Beside a moving table on a paint dispenser lies a fixed surface that holds a purge tray. Measure from the table's outer edge and its front edge at the loading position. Four posts with M5 threads stand 30 and 190 mm out, 125 and 595 mm back, and end 10 mm below the table's top. The tray's middle is 110 mm out and 355 mm back; it is a 176 x 162 mm pan with a 1 mm rim, 10 mm wide, and a body 20 mm deep. Dispensing needles sweep 0.15 mm above table level, so nothing may stand higher. There is room to 247 mm outward and 688 mm back. Paint and solvent fall on it. One per machine, 120 a year.

With needles passing at 0.15 mm, flatness decides the material. I use ground 6061 tooling plate, 10 mm thick, which brings its top level with the table without facing. Hard anodising stands up to scraping off dried paint.

The plate is 239 x 650 mm and stays 1 mm off the moving table. The tray drops through a 157 x 143 mm opening, 0.5 mm clear all round. A step 1 mm deep and 177 x 163 mm takes the rim, so it lies flush. The pan just rests there and lifts out for cleaning.

The narrowest web, between opening and table, is 30.5 mm. Four M5 cap screws sit in counterbores 6 mm deep, so their heads stay below the needles, with 4 mm of plate under them.

The model, in build123d:

```python
"""Left worktop. x = 0 is the machine's middle and y = 0 the deck's front edge: the table's outer edge is x = -410, with outward toward -x, and its front edge is y = 165. z = 0 is the plate's underside."""

from build123d import *

TABLE = (300, 400, 10)
TABLE_X = 260
TABLE_FRONT = 165
TABLE_GAP = 1
WORKTOP_X, WORKTOP_BACK = 650, 815
POST_Y, SIDE_POST_X, MIDDLE_POST_X = (290, 760), (440, 600), 80
TRAY, TRAY_RIM, TRAY_T, TRAY_X = (176, 162, 20), 10, 1, (-520, 0)  # EN 631 size GN 1/6
NOZZLE_Y = 520
CLEAR = {3: 3.4, 4: 4.5, 5: 5.5, 6: 6.6, 8: 9, 10: 11, 12: 13.5}
HEAD = {3: 5.5, 4: 7, 5: 8.5, 6: 10, 8: 13, 10: 16, 12: 18}
UP = (0, 0, 1)
RIGHT = (1, 0, 0)
BACK = (0, 1, 0)
CUT = Mode.SUBTRACT


def mid(span):
    return sum(span) / 2


def size(span):
    return abs(span[1] - span[0])


def about(length, centre=0):
    return centre - length / 2, centre + length / 2


POSTS = {s: [(x, y) for x in ([s * x for x in SIDE_POST_X] if s else about(2 * MIDDLE_POST_X)) for y in POST_Y] for s in (-1, 0, 1)}


def on(way, level, points):
    """Places on a face that looks along way and lies at that level; a point is (x, y), (x, z) or (y, z)."""
    k = [abs(c) for c in way].index(1)
    return [Plane((*p[:k], level, *p[k:]), x_dir=BACK if k == 0 else RIGHT, z_dir=way).location for p in points]


def prism(axis, sketch, span, mode=Mode.ADD):
    """Extrudes a sketch in (y, z), (x, z) or (x, y) over a span of the third axis."""
    plane = {"x": Plane.YZ.offset(min(span)), "y": Plane.XZ.offset(-max(span)), "z": Plane.XY.offset(min(span))}[axis]
    extrude(plane * sketch, size(span), dir=plane.z_dir, mode=mode)


def oblong(w, h, r=0, at=((0, 0),)):
    with BuildSketch() as sketch:
        with Locations(*at):
            if 2 * r == min(w, h):
                SlotOverall(max(w, h), min(w, h), rotation=90 * (h > w))
            elif r:
                RectangleRounded(w, h, r)
            else:
                Rectangle(w, h)
    return sketch.sketch


def opening(us, vs, r=0):
    return oblong(size(us), size(vs), r, [(mid(us), mid(vs))])


def counterbore(places, m, depth, sink=None):
    with Locations(*places):
        CounterBoreHole(CLEAR[m] / 2, (HEAD[m] + 1) / 2, sink or m + 1, depth)


s = -1

xs = (s * (TABLE_X + TABLE[0] / 2 + TABLE_GAP), s * WORKTOP_X) if s else about(2 * (TABLE_X - TABLE_GAP) - TABLE[0])
with BuildPart() as plate:
    with BuildSketch():
        add(opening(xs, (TABLE_FRONT, WORKTOP_BACK), 2))
        if s < 1:
            with Locations((TRAY_X[s + 1], NOZZLE_Y)):
                RectangleRounded(TRAY[0] - 2 * TRAY_RIM + 1, TRAY[1] - 2 * TRAY_RIM + 1, 15, mode=CUT)
    extrude(amount=TABLE[2])
    if s < 1:  # the tray's rim lies flush, under the needles' lowest point
        prism("z", oblong(TRAY[0] + 1, TRAY[1] + 1, 22.5, [(TRAY_X[s + 1], NOZZLE_Y)]), (TABLE[2] - TRAY_T, TABLE[2]), CUT)
    counterbore(on(UP, TABLE[2], POSTS[s]), 5, TABLE[2])

result = plate.part
```
